The boom of a toy excavator is raised by a water cylinder; this is its piston and rod.

All distances are from the bottom of the bore, with the rod right in.
- Barrel: bore 11 mm, mouth at 36.5. A cap on it, of two halves that snap together round the rod, ends at 38.5 and has a round hole of 4.9.
- Seal: a rubber cup, snapped on. Its cavity is 5.5 in diameter from 1.6 to 3.1, then 3.85; it ends at 6.0.
- Far end: turns in two blind 4.3 seats, axis at 47.8. Their faces are 6.8 apart and they are over 5 deep. They are in separate parts, which close on the rod from both sides.
- Stroke 23.8, with about 0.5 in reserve before the piston meets the cap.
- Right in, the rod itself must stop the boom, against the cap.
- Push: 57 N at worst.
- One per toy, 50,000 a year; runs wet at the piston, dry at the rod.

One ABS moulding replaces a piston, a rod and a pin. It parts along its axis. The seam this leaves does no harm, because the closed rubber cup sits in front of it.

The stem is a cross, 4.4 mm over ribs 1.6 mm thick. Its corners just fill the cap's round hole, and it cools evenly where a solid bar would sink. 57 N on 11.5 mm² is 5 MPa.

Behind the cup's knob, a disc of 10.8 mm guides the piston in the bore. Wider ribs follow it to 12.1 mm. They would meet the cap 0.6 mm after the full stroke, so the piston can't leave the barrel.

At 38.5 mm a collar 6.4 mm wide meets the outside of the cap and ends the instroke. The end block is also 6.4 mm wide and fits between the seats' faces. Its cross pin, 4 mm in diameter and 14 mm long, turns in them.

The part in build123d (millimetres):

```python
"""Boom rod."""

import math
from build123d import *

DRAFT = 0.6
SLAVE_BORE = 11
CUP_L = 6
PISTON_L = 7.2
KNOB_X0, KNOB_X1, KNOB_UNDER = 1.6, 3.1, 2.75  # the knob lies so far inside the bore; its shoulder stands ahead of the waist between the cup's two lips, so that suction can't roll the cup off
KNOB_NECK = 0.7  # of the knob's diameter
CAP_FRONT = 2
TRUNNION = 4
EYE_W = 6.4
EYE_PIN_END = 7
RAM_BOTTOM, RAM_ROD = -1.5, 4.4  # the bore's bottom lies 1.5 behind the pins on which the barrel turns
RAM_L = {"boom": 36.5, "stick": 29.5}
RESERVE = 0.6  # of stroke, before the piston meets the cap
BOOM_AT, BOOM_ANGLE, BOOM_RANGE = (-12, 83), 14, (-20, 17)
ELBOW = (149.5, 61)
BOOM_LUG = (44, 27)
STICK_LUG = (80, 74.9)
RAM_FOOT = (25, 60)
STICK_ANGLE, STICK_RANGE = -11, (-49, 2)
TAIL = (-27.5, 3.2)
CLAW_RANGE = (-5, 25)
CARRIER_X = 87
LINK_FOOT, HINGE, EAR = (CARRIER_X, 16.7), (112.5, 13), (103.5, 26.6)


def polar(length, angle, start=(0, 0)):
    return start[0] + length * math.cos(math.radians(angle)), start[1] + length * math.sin(math.radians(angle))


def bearing(a, b):
    return math.degrees(math.atan2(b[1] - a[1], b[0] - a[0]))


def turned(point, angle, origin=(0, 0)):
    return polar(math.hypot(*point), bearing((0, 0), point) + angle, origin)


ELBOW_AT = turned(ELBOW, BOOM_ANGLE, BOOM_AT)
LINK_L = math.dist(LINK_FOOT, EAR)


def boom_pins(lift=0):
    return turned(BOOM_LUG, BOOM_ANGLE + lift, BOOM_AT), RAM_FOOT


def stick_pins(lift=0):
    return turned(STICK_LUG, BOOM_ANGLE, BOOM_AT), turned(TAIL, STICK_ANGLE + lift, ELBOW_AT)


def hub_travel(shut):
    """How far the hub stands from its drawn place when the claws are shut by so many degrees."""
    dx, r = turned((EAR[0] - HINGE[0], EAR[1] - HINGE[1]), -shut, (0, HINGE[1]))
    return LINK_FOOT[0] + math.sqrt(LINK_L**2 - (r - LINK_FOOT[1]) ** 2) - dx - HINGE[0]


TRAVEL = {
    "boom": [math.dist(*boom_pins(a)) - math.dist(*boom_pins()) for a in BOOM_RANGE],
    "stick": [math.dist(*stick_pins(a)) - math.dist(*stick_pins()) for a in reversed(STICK_RANGE)],
    "grab": [hub_travel(a) for a in reversed(CLAW_RANGE)],
}
SHUT = {"boom": math.dist(*boom_pins(BOOM_RANGE[0])), "stick": math.dist(*stick_pins(STICK_RANGE[1]))}
STROKE = {name: out - back for name, (back, out) in TRAVEL.items()}


def outline(points):
    """A face through corners (x, y) or (x, y, radius)."""
    corners, edges, ends = [Vector(*p[:2]) for p in points], [], []
    for k, (p, at) in enumerate(zip(points, corners)):
        back, on = (corners[k - 1] - at).normalized(), (corners[(k + 1) % len(points)] - at).normalized()
        if len(p) > 2:
            half = math.acos(back.dot(on)) / 2
            leg = p[2] / math.tan(half)
            ends.append((at + back * leg, at + (back + on).normalized() * (p[2] / math.sin(half) - p[2]), at + on * leg))
        else:
            ends.append((at, None, at))
    for before, (start, middle, end) in zip([ends[-1], *ends], ends):
        edges.append(Edge.make_line(before[2], start))
        if middle is not None:
            edges.append(Edge.make_three_point_arc(start, middle, end))
    return upward(Face(Wire(edges)))


def upward(face):
    return face if face.normal_at().Z > 0 else Face(Wire([e.reversed() for e in reversed(face.outer_wire().order_edges())]))


def disc(at, d):
    return Face(Wire.make_circle(d / 2, Plane(origin=(*at, 0))))


def rect(x0, y0, x1, y1, r=0):
    return outline([(x, y, r) if r else (x, y) for x, y in ((x0, y0), (x1, y0), (x1, y1), (x0, y1))])


def inset(face, by):
    return upward(Face(face.outer_wire().offset_2d(-by, kind=Kind.INTERSECTION)))


def tapered(face, height, narrower):
    edge = face.edges()[0]
    if edge.is_closed and edge.geom_type == GeomType.CIRCLE:
        return Solid.make_cone(edge.radius, edge.radius - narrower, abs(height), Plane(origin=edge.arc_center, x_dir=(1, 0, 0), z_dir=(0, 0, height)))
    return Solid.make_loft([face.outer_wire(), inset(face, narrower).moved(Pos(0, 0, height)).outer_wire()], ruled=True)


def prism(sketch, z0, z1, taper=None, plane=Plane.XY):
    """A sketch extruded from z0 to z1, narrowing on the way; what is higher than 3 gets the usual draft."""
    if taper is None:
        taper = DRAFT if abs(z1 - z0) > 3 else 0
    faces = sketch if isinstance(sketch, list) else [sketch]
    solids = [tapered(f, z1 - z0, abs(z1 - z0) * math.tan(math.radians(taper))) if taper else Solid.extrude(f, (0, 0, z1 - z0)) for f in faces]
    return [s.moved(plane.location * Pos(0, 0, z0)) for s in solids]


def pad(*args, **named):
    add(prism(*args, **named))


def pad_both(sketch, half, **named):
    """A sketch extruded to both sides of the parting."""
    add([*prism(sketch, 0, half, **named), *prism(sketch, 0, -half, **named)])


def lathe(points, mode=Mode.ADD, at=Location()):
    """A profile of (x, radius) revolved about X."""
    add(Solid.revolve(outline(points), 360, Axis.X).moved(at), mode=mode)


def cross(x0, x1, w):
    pad_both(rect(x0, -w / 2, x1, w / 2), 0.8)
    pad_both(rect(x0, -0.8, x1, 0.8), w / 2)


def knob(bore):
    """The outline, as (x, radius), of the knob on which a cup snaps."""
    r = bore / 2 - KNOB_UNDER
    return [(KNOB_X0, 0), (KNOB_X0 + 0.05, r - 0.9), (KNOB_X0 + 1.2, r), (KNOB_X1 - 0.05, r)]


def piston(bore, reach):
    """The cup's knob, a guide disc behind the cup, and four ribs that would meet the cap just after the full stroke; x = 0 is the cup's nose."""
    r, neck = bore / 2 - 0.1, KNOB_NECK * (bore / 2 - KNOB_UNDER)
    lathe([*knob(bore), (KNOB_X1, 0)])
    cross(KNOB_X1 - 0.5, CUP_L + 0.5, 2 * math.sqrt(neck**2 - 0.8**2))
    lathe([(CUP_L, 0), (CUP_L + 0.07, r), (PISTON_L - 0.07, r), (PISTON_L, 0)])
    cross(PISTON_L - 0.5, reach, bore - 1.4)


name = "boom"

eye, collar = SHUT[name] - RAM_BOTTOM, RAM_L[name] + CAP_FRONT
with BuildPart() as rod:
    piston(SLAVE_BORE, RAM_L[name] - STROKE[name] - RESERVE)
    cross(PISTON_L - 0.5, eye - 5, RAM_ROD)
    pad(outline([(eye - 7.3, -RAM_ROD / 2), (eye + 2.6, -RAM_ROD / 2, 2), (eye + 2.6, RAM_ROD / 2, 2), (eye - 7.3, RAM_ROD / 2)]), -EYE_W / 2, EYE_W / 2, 0, Plane.XZ)
    pad_both(rect(collar, -EYE_W / 2, collar + 2.2, EYE_W / 2), RAM_ROD / 2)  # meets the cap when the rod is right in
    pad(disc((eye, 0), TRUNNION), -EYE_PIN_END, EYE_PIN_END, 0, Plane.XZ)

result = rod.part
```
